Design the shoe on which a walking robot's leg stands in loose, dry sand. It must lie flat while the leg leans up to 35° any way, and bears 17 N in walking.

Datum: the centre of the ankle ball, which is to be 9 mm above the ground.
- The ball is 14 mm across. The shoe holds its lower half.
- A separate cap holds the upper half. It is a disc 28 mm across and 4.5 mm thick, whose underside is level with the ball's centre. It has a slot 5.5 mm wide from the middle to one side, and two 1.9 mm pilot holes, 10.8 mm from the centre, square to the slot.

Sand will get past the ball, and must not jam it. We need 12 a year, six for each robot.

Loose sand wants area. A 46 mm disc leaves about 1,470 mm² of sole, so 17 N presses with 12 kPa. Twelve a year are printed in PETG, sole down, in 0.1 mm layers for a smooth socket.

The socket is 14.4 mm across, 0.2 mm clear of the ball all round. The cap sits in a 28.4 mm recess, and a 5.1 mm tongue fills its slot, so that the slot doesn't funnel sand to the ball. Two tapping screws come up from below, their heads seated 7 mm deep.

I can't keep sand out of a joint that tilts 35°, so I let it through. Four flutes beside the ball lead down to tunnels 3 mm wide and 4 mm high, which end in grooves of the tread and empty sideways as the foot moves. The sole itself stays closed apart from the screw holes, at least 1 mm thick, because openings under the ball would scoop up sand at each step.

The part in FreeCAD (millimetres):

```python
"""Pad. A ribbed sand shoe with the lower half of the ankle's socket.

z = 0 is the underside of the sole; the ball's centre is 9 above it, at ANKLE_Z.
"""

import math

import FreeCAD as App
import Part
from FreeCAD import Vector

TAP_CLEAR = 2.5
LEAD_IN = 0.5
BALL_D = 14
BALL_PLAY = 0.2
SOLE_T, FLUTE_W, FLUTE_DEPTH, SUMP_R, TUNNEL_H, FLUTES = 1, 3, 1.2, 3.7, 4, (36, 144, 216, 324)
PAD_D, PAD_H, ANKLE_Z = 46, 13.5, 9
CAP_D, CAP_SCREW, CAP_SCREW_SEAT, CAP_SLOT = 28, 10.8, 7, 5.5
Z = Vector(0, 0, 1)

r, socket_r = PAD_D / 2, BALL_D / 2 + BALL_PLAY
cap_r = CAP_D / 2 + 0.2

# section, with the top rim rounded by 4 and the cap's seat open at the top
slope = math.atan2(3.5, PAD_H - 4)
middle = (slope + math.pi / 2) / 2
centre = Vector(r - 3.5 - 4 / math.tan(middle), 0, PAD_H - 4)
rim = [centre + Vector(4 * math.cos(a), 0, 4 * math.sin(a)) for a in (slope, middle, math.pi / 2)]
outline = Part.makePolygon([
    rim[2],
    Vector(cap_r + LEAD_IN, 0, PAD_H),
    Vector(cap_r, 0, PAD_H - LEAD_IN),
    Vector(cap_r, 0, ANKLE_Z),
    Vector(0, 0, ANKLE_Z),
    Vector(0, 0, 0),
    Vector(r - 1, 0, 0),
    Vector(r, 0, 1),
    Vector(r, 0, 4),
    rim[0],
])
section = Part.Wire(outline.Edges + [Part.Arc(*rim).toShape()])
pad = Part.Face(section).revolve(Vector(0, 0, 0), Z, 360)

# tread
groove = Part.makeBox(3, 1.6, PAD_H, Vector(r - 1.5, -0.8, 0))
pad = pad.cut([groove.rotated(Vector(0, 0, 0), Z, i * 360 / 20) for i in range(20)])

pad = pad.cut(Part.makeSphere(socket_r, Vector(0, 0, ANKLE_Z)))

# a tongue fills the cap's slot
tongue_w = CAP_SLOT - 0.4
tongue = Part.makeBox(CAP_D / 2 + 1 - socket_r, tongue_w, PAD_H - ANKLE_Z,
                      Vector(socket_r, -tongue_w / 2, ANKLE_Z))
pad = pad.fuse(tongue).removeSplitter()

pad = pad.cut(Part.makeCylinder(SUMP_R, ANKLE_Z, Vector(0, 0, SOLE_T)))

flute = Part.Face(Part.makePolygon([Vector(x, -FLUTE_W / 2, z) for x, z in (
    (0, SOLE_T),
    (r, SOLE_T),
    (r, SOLE_T + TUNNEL_H),
    (socket_r + FLUTE_DEPTH, SOLE_T + TUNNEL_H),
    (socket_r + FLUTE_DEPTH, ANKLE_Z),
    (0, ANKLE_Z),
    (0, SOLE_T),
)])).extrude(Vector(0, FLUTE_W, 0))
for angle in FLUTES:
    pad = pad.cut(flute.rotated(Vector(0, 0, 0), Z, angle))

for y in (CAP_SCREW, -CAP_SCREW):
    pad = pad.cut(Part.makeCylinder(2.4, CAP_SCREW_SEAT, Vector(0, y, 0)))
    pad = pad.cut(Part.makeCylinder(TAP_CLEAR / 2, PAD_H, Vector(0, y, 0)))

result = pad.removeSplitter()
Part.show(result)
```
